- Closes a servo motor over its encoder and carries both connectors. 4,000 a year; dusty rooms.
- Datum: rim plane on the axis, y up, x to the right as one looks into the open cover; depths run into the cover. At most 30 deep.
- Rear bell: 98.4 square; gasket 1.5 thick, working at 1.2. Lip 87.9 diameter, 1.2 deep. Four M4 posts, 38.2 off the axis on the diagonals, tops 8.2 deep. Dowel 3 mm at (-20.5, -44.4), 8.1 deep. Screw heads 7.6 wide outside, at (±29.2, ±44.6) and (±44.6, ±29.2).
- Encoder 44 diameter, its back 12.7 deep, with sockets to 16.9 deep from 14 mm off the axis outward; its 13 mm nut reaches 20.1 deep, the shaft 20.9.
- Connectors: seats at y 48.3, x ±14.6, 10.9 deep; M2.5 on a 15.6 square; 12 mm wire holes.
- Phase plug: M3 at (-12.5, -41.6) and (12.5, -29.6), seated 16.8 deep. Lead clip: M3 at (-35.9, -13.1), same depth. Earth: M4 at (-39, 8), 14.3 deep.
- 460 V leads must stay off the encoder's wires. It must fit one way only, and earth itself.

So many seats at different depths point to a casting: die-cast A380, with only its seats and holes machined.

Four bosses land on the bell's posts, metal to metal. That sets the gasket at 1.2 mm however hard the screws are driven, and makes the earth path. O-rings sit round the screws at these bosses.

The plan is an octagon with a lobe on each side. The lobes are 50.4 mm wide, which just clears the screw heads beside them. The top lobe is the connectors' pad, with at least 6.5 mm of metal at its screws for 4.7 mm of M2.5 thread.

Inside, a fence 9.5 mm high parts the power leads from the encoder's wires, and a 19 mm ring keeps leads off the turning nut. Metal is left wherever the dowel could come, but only one place is drilled, so a wrongly turned cover won't seat.

At 25 mm deep with a 3.2 mm floor, it leaves 0.9 mm behind the shaft's end.

The part in build123d (millimetres):

```python
"""Rear cover. z = 0 is the rim, y is up, and depths run toward -z.

HOUSING_END, BELL_BACK, COVER_RIM, COVER_FLOOR and CONNECTOR_Z count from the motor's mounting face instead.
"""

import functools
import math
from build123d import *

SQUARE = 98.4
HALF = SQUARE / 2
FLANGE_T = 10.2
HOUSING_L = 113.1
PLATE_T = 3.2  # rim of the rear end bell
COVER_GAP = 1.2
COVER_L = 25
HOUSING_END = -FLANGE_T - HOUSING_L
BELL_BACK = HOUSING_END - PLATE_T
COVER_RIM = BELL_BACK - COVER_GAP
STOCK = 0.5  # left on the castings for machining
DRAFT_OUT, DRAFT_IN = 2, 3.5
LIP_D = 88
LIP_H = 2.4
POST_R, POST_D, POST_H = 38.2, 8, 9.4  # the rear bell's posts, on the diagonals
DOWEL_AT, DOWEL_D, DOWEL_L, DOWEL_PLAY = (-20.5, -44.4), 3, 16, 0.1  # one at each end of the housing
REAR_DOWEL_OUT = 3.5
LOBE_HALF, LOBE_ROOT, LOBE_R, PAD_R = 25.2, 42.8, 5, 1.5
COVER_DRAFT, COVER_EDGE = 1.5, 0.6
PAD_Y = 48.3
COVER_WALL, COVER_RIM_W, COVER_ROOM_TOP, COVER_BOSS_D, SPOT_FACE_D = 3.2, 3.2, 41.8, 8, 10
BOSS_DEPTH, LIP_RECESS = POST_H - COVER_GAP, LIP_H - COVER_GAP + 0.2
POST_RING_SEAT = 6.8
POST_RING_DEPTH = 0.8
GUARD_BORE, GUARD_H = 19, 7  # keeps the leads off the encoder's nut
WIRE_HOLE, WIRE_HOLE_DEPTH = 12, 13
FENCE_R, FENCE_T, FENCE_H, FENCE_ANGLES = 24.5, 2, 9.5, (100, 315)  # a wall between the power leads and the encoder with its wires
MOUNT_D, MOUNT_H, MOUNT_THREAD, MOUNT_DRILLED = 6.6, 5, 5.3, 6.1  # bosses for the phase plug and the leads' clip
EARTH_AT = (-39, 8)
EARTH_H = 7.5
EARTH_THREAD = 7.4
EARTH_DRILLED = 8.5
COVER_FLOOR = COVER_RIM - COVER_L + COVER_WALL
HEADER_Y = -35.6
EAR_AT = (12.5, 6)
CLIP_ANGLE = 200
CLIP_SCREW_R = 38.2
CONNECTOR_X, CONNECTOR_Z = 14.6, -138.6
BASE_PITCH = 15.6
UP = (Align.CENTER, Align.CENTER, Align.MIN)
DOWN = (Align.CENTER, Align.CENTER, Align.MAX)
TAP_DRILL = {2: 1.6, 2.5: 2.05, 3: 2.5, 4: 3.3, 6: 5}
CLEARANCE = {2: 2.4, 2.5: 2.9, 3: 3.4, 4: 4.5}
DRILL_POINT = 140
PAD_THREAD, PAD_DRILLED = 4.7, 5.4
COVER_DOWEL_DRILLED = DOWEL_L - REAR_DOWEL_OUT - PLATE_T - COVER_GAP + 1
COUNTERSINK_D = 9.2  # ISO 10642 M4


def polar(radius, angle):
    return radius * math.cos(math.radians(angle)), radius * math.sin(math.radians(angle))


def lean(height, angle):
    return abs(height) * math.tan(math.radians(angle))


def turned(point, angle):
    return tuple(Vector(*point).rotate(Axis.Z, angle))[:2]


POSTS = [polar(POST_R, 45 + 90 * k) for k in range(4)]
PLUG_EARS = [(side * EAR_AT[0], HEADER_Y + side * EAR_AT[1]) for side in (-1, 1)]
MOUNTS = [*PLUG_EARS, polar(CLIP_SCREW_R, CLIP_ANGLE)]
BASE_SCREWS = [(i * BASE_PITCH / 2, j * BASE_PITCH / 2) for i in (-1, 1) for j in (-1, 1)]


def outline(corners):
    """A face through corners (x, y) or (x, y, radius)."""
    with BuildSketch() as flat:
        with BuildLine():
            Polyline(*[c[:2] for c in corners], close=True)
        make_face()
        for radius in {c[2] for c in corners if len(c) > 2}:
            spots = [Vector(*c[:2]) for c in corners if c[2:] == (radius,)]
            fillet([v for v in flat.vertices() if any((Vector(v) - s).length < 1e-4 for s in spots)], radius)
    face = flat.face()
    return face if face.normal_at().Z > 0 else -face


def ring(corners):
    """The solid that an outline of (radius, z) sweeps about z."""
    return Solid.revolve(Plane.XZ * outline(corners), 360, Axis.Z)


def drilled(d, depth):
    """A blind hole from z = 0 down, with the drill's point."""
    return ring([(0, 0), (d / 2, 0), (d / 2, -depth), (0, -depth - lean(d / 2, 90 - DRILL_POINT / 2))])


def tapped(d, thread, depth):
    """A blind tapped hole from z = 0 down."""
    core = TAP_DRILL[d] / 2
    return ring([(0, 0), (d / 2, 0), (d / 2, -thread), (core, -thread), (core, -depth), (0, -depth - lean(core, 90 - DRILL_POINT / 2))])


def at_back(points, z):
    """Places for holes and screws that enter from behind."""
    return [Location((x, y, z), (180, 0, 0)) for x, y in points]


def at_front(points, z):
    return [Location((x, y, z)) for x, y in points]


def cover_corners():
    """An octagon with a lobe on each side; its corners clear the case screws, and the top lobe is the connectors' pad."""
    corner = lambda first, last: [(HALF, LOBE_HALF, first), (LOBE_ROOT, LOBE_HALF, 1.5), (LOBE_HALF, LOBE_ROOT, 1.5), (LOBE_HALF, HALF, last)]
    radii = [(LOBE_R, PAD_R), (PAD_R, LOBE_R), (LOBE_R, LOBE_R), (LOBE_R, LOBE_R)]
    return [turned(p[:2], 90 * k) + p[2:] for k in range(4) for p in corner(*radii[k])]


def cover_room():
    """The inside follows the lobes. It keeps metal for the pad and the register, and wherever the dowel could come, so that the cover goes on one way only"""
    far, lobe = HALF - COVER_RIM_W, LOBE_HALF - COVER_RIM_W
    root = (LIP_D / 2 - STOCK) * math.sqrt(2) - lobe
    boss = (DOWEL_AT[0] + DOWEL_D + 0.5, DOWEL_AT[1] + DOWEL_D)
    side = [(-boss[1] - root - lobe, boss[1]), boss, (boss[0], -far), (lobe, -far), (lobe, -root)]
    top = [(root + lobe - COVER_ROOM_TOP, COVER_ROOM_TOP), (COVER_RIM_W, COVER_ROOM_TOP), (COVER_RIM_W, far)]
    corners = side + [turned(p, 90) for p in side] + top + [(-x, y) for x, y in top[::-1]] + [turned(p, 270) for p in side]
    return outline([(*corner, 1.8) for corner in corners])


def pad_places(points):
    """Places on the connectors' pad, in the cover's own frame, about both connectors."""
    return [Location((side * CONNECTOR_X + a, PAD_Y, CONNECTOR_Z - COVER_RIM + b), (-90, 0, 0)) for side in (-1, 1) for a, b in points]


def wire_cores(reach):
    """The tapered pins that core both ways for the wires, from reach off the axis"""
    r, tip = WIRE_HOLE / 2 - STOCK, COVER_ROOM_TOP + 1.5 - PAD_Y
    pin = ring([(0, reach - PAD_Y), (r, reach - PAD_Y), (r, 0), (r - lean(tip, DRAFT_IN), tip, 1), (0, tip)])
    return [place * pin for place in pad_places([(0, 0)])]


@functools.cache
def cast_cover():
    """z = 0 is the rim."""
    floor, boss = COVER_WALL - COVER_L, STOCK - BOSS_DEPTH
    foot = COVER_BOSS_D + 2 * lean(boss - floor, DRAFT_IN)
    with BuildPart() as cover:
        with BuildSketch(Plane.XY.offset(STOCK)):
            add(outline(cover_corners()))
        extrude(amount=-COVER_L - STOCK, taper=COVER_DRAFT)
        chamfer(cover.edges().group_by(Axis.Z)[0], COVER_EDGE)
        with BuildSketch(Plane.XY.offset(STOCK)):
            add(cover_room())
        extrude(amount=floor - STOCK, taper=DRAFT_OUT + 0.2, mode=Mode.SUBTRACT)
        # bosses that meet the rear end bell's posts, cored from outside for the screws
        with BuildSketch(Plane.XY.offset(floor - 0.5)):
            with PolarLocations(POST_R, 4, 45):
                Circle(foot / 2)
                Rectangle(LIP_D / 2 + 1 - POST_R, foot, align=(Align.MIN, Align.CENTER))
        extrude(amount=boss - floor + 0.5, taper=DRAFT_IN)
        with Locations(*at_front(POSTS, -COVER_L)):
            Cone(CLEARANCE[4] / 2 - 0.1, CLEARANCE[4] / 2 - 0.8, COVER_L + boss - 2 * COVER_WALL, align=UP, mode=Mode.SUBTRACT)
        add(wire_cores(HALF), mode=Mode.SUBTRACT)
        guard, slope = GUARD_BORE / 2, lean(GUARD_H, DRAFT_IN)
        add(ring([(guard - slope, floor - 0.5), (guard, floor + GUARD_H, 0.5), (guard + 2, floor + GUARD_H, 0.5), (guard + 2 + slope, floor - 0.5)]))
        # the fence, which runs out to the wall between the connectors and to the far lower boss
        thick = FENCE_T + 2 * lean(FENCE_H, DRAFT_IN)
        with BuildSketch(Plane.XY.offset(floor - 0.5)) as fence:
            SlotArc(Edge.make_circle(FENCE_R, start_angle=FENCE_ANGLES[0], end_angle=FENCE_ANGLES[1]), thick)
            for angle, reach in zip(FENCE_ANGLES, (COVER_ROOM_TOP + 2, POST_R - COVER_BOSS_D / 2)):
                with PolarLocations((FENCE_R + reach) / 2, 1, angle):
                    SlotCenterToCenter(reach - FENCE_R, thick)
            fillet([v for v in fence.vertices() if FENCE_R + 1 < math.hypot(v.X, v.Y) < FENCE_R + 2], 1.5)
        extrude(amount=FENCE_H + 0.5, taper=DRAFT_IN)
        # bosses for the phase plug, the clip and the earth terminal; those near the wall are tied to it
        for spot, d, high, tie in ((MOUNTS[0], MOUNT_D, MOUNT_H, 235), (MOUNTS[1], MOUNT_D, MOUNT_H, None), (MOUNTS[2], MOUNT_D, MOUNT_H, None),
                                   (EARTH_AT, POST_D, EARTH_H + STOCK, 180)):
            root = d + 2 * lean(high, DRAFT_IN)
            with BuildSketch(Plane.XY.offset(floor - 0.5)):
                with Locations(spot):
                    Circle(root / 2)
                    if tie:
                        Rectangle(root - 2, root, rotation=tie, align=(Align.MIN, Align.CENTER))
            extrude(amount=high + 0.5, taper=DRAFT_IN)
        fillet([e for e in cover.edges() if abs(e.center().Z - floor) < 1e-3], 0.8)
    return cover.part


with BuildPart() as cover:
    add(cast_cover())
    # rim, and the recess for the rear end bell's lip
    add(ring([(SQUARE, 0), (LIP_D / 2 + 0.3, 0), (LIP_D / 2, -0.3), (LIP_D / 2, -LIP_RECESS), (0, -LIP_RECESS), (0, 2), (SQUARE, 2)]), mode=Mode.SUBTRACT)
    with Locations(*at_front(POSTS, -BOSS_DEPTH)):
        Cylinder(SPOT_FACE_D / 2, BOSS_DEPTH, align=UP, mode=Mode.SUBTRACT)
        Cylinder(POST_RING_SEAT / 2, POST_RING_DEPTH, align=DOWN, mode=Mode.SUBTRACT)
    with Locations(*at_back(POSTS, -COVER_L)):
        CounterSinkHole(CLEARANCE[4] / 2, COUNTERSINK_D / 2, COVER_L - BOSS_DEPTH + 1, 90)
    with Locations(DOWEL_AT):
        add(drilled(DOWEL_D + DOWEL_PLAY, COVER_DOWEL_DRILLED), mode=Mode.SUBTRACT)
    with Locations(*at_front(MOUNTS, COVER_FLOOR - COVER_RIM + MOUNT_H)):
        add(tapped(3, MOUNT_THREAD, MOUNT_DRILLED), mode=Mode.SUBTRACT)
    with Locations(*at_front([EARTH_AT], COVER_FLOOR - COVER_RIM + EARTH_H)):
        Cylinder(SPOT_FACE_D / 2, 1, align=UP, mode=Mode.SUBTRACT)
        add(tapped(4, EARTH_THREAD, EARTH_DRILLED), mode=Mode.SUBTRACT)
    # pad for the connectors
    with Locations((0, PAD_Y, 0)):
        Box(SQUARE, 5, 3 * COVER_L, align=(Align.CENTER, Align.MIN, Align.CENTER), mode=Mode.SUBTRACT)
    with Locations(*pad_places([(0, 0)])):
        Cylinder(WIRE_HOLE / 2, WIRE_HOLE_DEPTH, align=DOWN, mode=Mode.SUBTRACT)
    with Locations(*pad_places(BASE_SCREWS)):
        add(tapped(2.5, PAD_THREAD, PAD_DRILLED), mode=Mode.SUBTRACT)

result = cover.part
```
